One of a mower's two cutting blades, a wear part that dealers replace. Datum: the flat underside of its holder.

- Holder: 38 mm across. A spigot, 14 mm in diameter, stands 1.8 mm down from its middle. Two M5 threads lie 28 mm apart.
- A screw and washer in the middle hang 5 mm below the datum. The blade's own M5 button heads are 2.8 mm high.
- Cut the grass 8.5 mm below the datum, and let no screw head drag in it.
- Sweep a circle of at least 140 mm. The other blade's axis is 147 mm away, and a fixed skirt surrounds this one at a radius of 77.5 mm.
- 4,000 rpm, clockwise seen from above.
- Wet grass, soil and the odd stone.
- 20,000 a year, before spares.

The cut lies 8.5 mm below the holder, deeper than the screw heads. A flat blade would put them down in the grass, so the strip is cranked: flat in the middle, then 7 mm down between 26 and 37 mm from the axis. The bends start clear of the 19 mm radius of the holder.

Strip 1.5 mm thick and 25 mm wide is stamped and bent in a progressive die. Stainless 420 resists wet grass and hardens to 48 HRC for the edge.

The blade sweeps 144 mm, which leaves 3 mm between the two circles. Each leading edge is ground at 20 degrees from 42 mm outward. A 0.3 mm land keeps it from chipping at once.

Spinning pulls on each half with about 127 N. Even if all of it acted 7 mm off line, the inner bend would see 127 x 7/9.4 = 95 MPa, far below what the hardened steel bears.

The model, in CadQuery:

```python
"""Blade.  z = 0 is the top of its middle."""

from math import atan2, radians, tan
import cadquery as cq


def both(points):
    """The points and their mirror images across the blade's middle."""
    return [(side * x, *rest) for x, *rest in points for side in (-1, 1)]


WALL = 3
SIDES = (-1, 1)
CLEAR = {3: 3.4, 4: 4.5, 5: 5.5}
BLADE_D = 144
BLADE_W = 25
BLADE_T = 1.5
BLADE_DROP, BLADE_CRANK, BLADE_BEND_R, BLADE_EDGE, BLADE_BEVEL, BLADE_LAND = 7, (26, 37), 3, 42, 20, 0.3
HOLDER_SPIGOT = (14, 1.8)
BLADE_SCREW_R = 14


def slope(angle):
    return tan(radians(angle))


def blade_outline():
    """The section of the cranked strip with sharp bends, longer than the blade."""
    start, end = BLADE_CRANK
    shift = BLADE_T / 2 * tan(atan2(BLADE_DROP, end - start) / 2)
    top = [(start + shift, 0), (end + shift, -BLADE_DROP), (BLADE_D, -BLADE_DROP)]
    bottom = [(BLADE_D, -BLADE_DROP - BLADE_T), (end - shift, -BLADE_DROP - BLADE_T), (start - shift, -BLADE_T)]
    half = top + bottom
    return half + [(-x, z) for x, z in reversed(half)]


def bends_at(*levels):
    """Picks the bend edges that lie at the given heights."""
    return lambda e: abs(e.Center().x) < BLADE_EDGE and any(abs(e.Center().z - z) < 0.01 for z in levels)


edge = -BLADE_T - BLADE_DROP + BLADE_LAND
blade = cq.Workplane("XZ").polyline(blade_outline()).close().extrude(BLADE_W / 2, both=True)
blade = blade.edges("|Y").filter(bends_at(0, -BLADE_DROP - BLADE_T)).fillet(BLADE_BEND_R + BLADE_T)
blade = blade.edges("|Y").filter(bends_at(-BLADE_T, -BLADE_DROP)).fillet(BLADE_BEND_R)
blade = blade.intersect(cq.Workplane("XY").circle(BLADE_D / 2).extrude(BLADE_W / 2, both=True))

holes = (
    cq.Workplane("XY")
    .circle(HOLDER_SPIGOT[0] / 2 + 0.1)
    .pushPoints(both([(BLADE_SCREW_R, 0)]))
    .circle(CLEAR[5] / 2)
    .extrude(WALL, both=True)
)
blade = blade.cut(holes)

for side in SIDES:
    bevel = (
        cq.Workplane(cq.Plane((side * BLADE_EDGE, 0, 0), (0, side, 0), (side, 0, 0)))
        .polyline([(-BLADE_W / 2, edge), (0, edge + BLADE_W / 2 * slope(BLADE_BEVEL)), (-BLADE_W / 2, 0)])
        .close()
        .extrude(BLADE_D / 2)
    )
    blade = blade.cut(bevel)

result = blade
```
